Each motor takes 160 of these sheets, 1.6 million a year, bonded into two 40 mm packs that form an eight-pole rotor core. They press onto a 25.03 mm shaft whose keyway is 4 mm wide with its floor 11.1 mm from the axis, and they pass on 14.7 N m at peak. Eight glued magnets a pack lie on a 19.05 mm radius with 1.16 mm between neighbours, and the poles of one pack must stand 7.5° from those of the other to reduce cogging, though the shaft has only one keyway; top speed is 4500 rpm.

A single sheet shape can give the offset if its key is not in line with a pole. The key tab stands 7.5/2 = 3.75° off a pole, and turning the second pack face down puts its poles 3.75° to the other side. That saves a second die.

The sheet is 0.5 mm M400-50A with bonding varnish, stamped so that bore and rim are concentric. The bore is 24.95 to 25.011 mm, so every pack is tight on the shaft. The tab is 3.9 mm wide and stops 0.2 mm above the keyway's floor. At peak torque it carries about 1230 N over 80 × 0.74 mm, or 21 MPa.

The rim is 38 mm across, which leaves 0.05 mm for glue. Eight ridges, 1 mm wide and 0.8 mm high, space the magnets with 0.08 mm of play a side.

The model, in build123d:

```python
"""Rotor lamination."""

from build123d import *

SHEET = 0.5
CORE_BORE = 25
KEY_W, KEY_DEPTH = 4, 1.4
CORE_D, POLES, RIDGE_W, RIDGE_H, SKEW = 38, 8, 1, 0.8, 7.5
KEYWAY_FLOOR = CORE_BORE / 2 - KEY_DEPTH


def rotor_outline():
    """The core's rim with the ridges between the magnets; a pole lies half the skew off the key."""
    with BuildSketch() as rim:
        Circle(CORE_D / 2)
        with PolarLocations(CORE_D / 2, POLES, SKEW / 2 + 180 / POLES):
            RectangleRounded(2 * RIDGE_H, RIDGE_W, 0.25)
    return rim.sketch


def rotor_bore():
    with BuildSketch() as bore:
        Circle(CORE_BORE / 2)
        with Locations((KEYWAY_FLOOR + 0.2, 0)):
            RectangleRounded(2 * KEY_DEPTH, KEY_W - 0.1, 0.3, align=(Align.MIN, Align.CENTER), mode=Mode.SUBTRACT)
    return bore.sketch


with BuildPart() as lamination:
    with BuildSketch():
        add(rotor_outline())
        add(rotor_bore(), mode=Mode.SUBTRACT)
    extrude(amount=SHEET)

result = lamination.part
```
